The pinion takes 26.3 N m from a motor's rotor at 1,450 rpm, in either direction, and 58 N m at a start. Its mate is a spur wheel with 59 teeth of module 2, 20° pressure angle and a profile shift of -0.3, on an axis 75 mm away; measured from the end face of the rotor's 35 mm nose, the wheel lies 5 to 27 mm out and a fixed shaft begins at 33 mm; the nose has a 20 mm bore, 58 mm deep, that continues at 16 mm to a depth of 78 mm. Under load the wheel's shaft tilts by an estimated 1.5 mrad, which crowds the contact toward the rotor's bearing; the gears run in splashed oil, two shifts a day, inside a conveyor pulley built 1,500 times a year.

A 75 mm centre distance with 59 teeth of module 2 leaves 16 for the pinion. Their root circle is 28.2 mm, smaller than the rotor's 35 mm nose, so the pinion can't be slipped over the shaft; it has a shank that goes inside instead.

The shank is 56 mm long and 0.035 mm tight. A knurled tail, 16.1 mm across, bites into the smaller bore at whatever angle it goes in. At the undercut by the shoulder the shank is 19.2 mm thick, and a start bends it with 3,860 N x 16 mm / 699 mm³ = 88 MPa.

A profile shift of +0.3 avoids undercut teeth and matches the wheel's -0.3. The teeth are 26 mm wide and overlap the wheel by 2 mm at each side. Toward the bearing each flank falls away by 0.04 mm, about what 1.5 mrad makes over that width. The 16MnCr5 is turned, hobbed and case-hardened, for hard flanks on a tough core.

The model, in build123d:

```python
"""Rotor pinion. Origin in the shoulder that sits on the rotor shaft's nose."""

import math
from build123d import *

centre_depth = 3.5
undercut_width, undercut_depth, undercut_fillet, undercut_ramp = 3, 0.4, 0.6, 15  # for the grinding wheel, at each shoulder of a seat
pressure_angle, hob_tip, gear_shift = 20, 0.38, 0.3
first_module = 2
rotor_pinion_teeth = 16
first_backlash = 0.1
tooth_chamfer = 1
first_relief = 0.04
rotor_pinion_width, pinion_neck_d, pinion_neck_length, pinion_shank_d, pinion_shank_length = 26, 26, 3, 20, 56
pinion_press = 0.035
pinion_tail_d, pinion_tail_length, pinion_knurl = 16, 20, 0.1  # the tail's straight knurl cuts its own way, at whatever angle it is pressed in
pinion_length = pinion_shank_length + pinion_tail_length


def tan(degrees):
    return math.tan(math.radians(degrees))


def polar(radius, degrees, z=0):
    return Vector(radius * math.cos(math.radians(degrees)), radius * math.sin(math.radians(degrees)), z)


def spaced(count, start=0):
    return [start + 360 * k / count for k in range(count)]


def outline(*corners, plane=Plane.XY):
    """A sketch through corners (u, v), or (u, v, radius) where one is rounded."""
    with BuildSketch(plane) as sketch:
        with BuildLine():
            Polyline(*[c[:2] for c in corners], close=True)
        make_face()
        for u, v, *radius in corners:
            if radius:
                fillet(sketch.vertices().sort_by_distance((u, v, 0))[0], radius[0])
    return sketch.sketch


def half_section(*corners):
    """Half the section of a round piece, through corners (r, z)."""
    return outline(*corners, plane=Plane.XZ)


def centre_hole(z, inward):
    """Corners of a 60 degree centre hole in the end face at z, from its point to its mouth."""
    return [(0, z + inward * centre_depth), (centre_depth * tan(30), z)]


def undercut(radius, z, way):
    """Corners from a seat of that radius, which lies on that side of z, to its shoulder at z."""
    floor = radius - undercut_depth
    return [(radius, z + way * undercut_width), (floor, z + way * (undercut_width - undercut_depth / tan(undercut_ramp))), (floor, z, undercut_fillet)]


def tip_diameter(module, teeth, shift):
    return module * (teeth + 2 + 2 * shift)


def involute_angle(module, teeth, shift, thinning, radius):
    """Half the angle of a tooth at that radius, in degrees."""
    pressure, pitch_radius = math.radians(pressure_angle), module * teeth / 2
    local = math.acos(min(1, pitch_radius * math.cos(pressure) / radius))
    thickness = module * (math.pi / 2 + 2 * shift * math.tan(pressure)) - thinning
    return math.degrees(thickness / (2 * pitch_radius) + math.tan(pressure) - pressure - math.tan(local) + local)


def hobbed_flank(module, teeth, shift, backlash):
    """Radius and half angle along a flank: the fillet that the hob's tip leaves, then the involute."""
    pitch_radius, tip = module * teeth / 2, hob_tip * module
    depth = (1.25 - shift) * module - tip
    offset = module * (math.pi / 4 - 1.25 * tan(pressure_angle)) + backlash / 2 - tip * tan(45 - pressure_angle / 2)
    flank = []
    for slope in (90, 70, 50, 35, 26, pressure_angle):
        roll = depth / tan(slope)
        cut = Vector(roll, pitch_radius - depth) + polar(tip, -slope)
        flank.append((cut.length, 180 / teeth - math.degrees(math.atan2(cut.X, cut.Y) - (roll - offset) / pitch_radius)))
    start, end = flank[-1][0], tip_diameter(module, teeth, shift) / 2
    radii = [start + (end - start) * k / 6 for k in range(1, 7)]
    return flank + [(radius, involute_angle(module, teeth, shift, backlash, radius)) for radius in radii]


def toothed(teeth, flank, z=0):
    """A sketch of a wheel with that flank; a tooth points along +x."""
    (root, root_angle), (tip, tip_angle) = flank[0], flank[-1]
    edges = []
    for turn in spaced(teeth):
        edges += [
            Edge.make_spline([polar(radius, turn - angle, z) for radius, angle in flank]),
            Edge.make_three_point_arc(polar(tip, turn - tip_angle, z), polar(tip, turn, z), polar(tip, turn + tip_angle, z)),
            Edge.make_spline([polar(radius, turn + angle, z) for radius, angle in reversed(flank)]),
            Edge.make_three_point_arc(polar(root, turn + root_angle, z), polar(root, turn + 180 / teeth, z), polar(root, turn + 360 / teeth - root_angle, z)),
        ]
    return Face(Wire(edges))


def lead_thinning(relief, share):
    """What the crown takes off the thickness of a pinion's teeth, at that share of their width from the bearing's side."""
    return 2 * relief * (1 - share) ** 2 / math.cos(math.radians(pressure_angle))


def chamfered_teeth(module, teeth, shift, backlash, z, width, relief=0):
    """A hobbed wheel on z, with the ends of its teeth chamfered so that they find their mesh."""
    corner, top = tip_diameter(module, teeth, shift) / 2 - tooth_chamfer, z + width
    beyond = 2 * tooth_chamfer
    with BuildPart() as wheel:
        if relief:
            loft([toothed(teeth, hobbed_flank(module, teeth, shift, backlash + lead_thinning(relief, share)), z + share * width) for share in (0, 0.5, 1)])
        else:
            extrude(toothed(teeth, hobbed_flank(module, teeth, shift, backlash), z), width, dir=(0, 0, 1))
        revolve(half_section((0, z), (corner, z), (corner + beyond, z + beyond), (corner + beyond, top - beyond), (corner, top), (0, top)), Axis.Z, mode=Mode.INTERSECT)
    return wheel.part


tail, shank, neck = (pinion_tail_d + pinion_knurl) / 2, (pinion_shank_d + pinion_press) / 2, pinion_neck_d / 2
with BuildPart() as pinion:
    revolve(half_section(
        *centre_hole(-pinion_length, 1), (tail - 0.6, -pinion_length), (tail, 1.5 - pinion_length), (tail, -pinion_shank_length, 0.8),
        (shank - 0.6, -pinion_shank_length), (shank, 2 - pinion_shank_length),
        *undercut(shank, 0, -1), (neck, 0), (neck, pinion_neck_length, 0.8), (neck + 1, pinion_neck_length), (0, pinion_neck_length + 1),
    ), Axis.Z)
    add(chamfered_teeth(first_module, rotor_pinion_teeth, gear_shift, first_backlash, pinion_neck_length, rotor_pinion_width, first_relief))

result = pinion.part
```
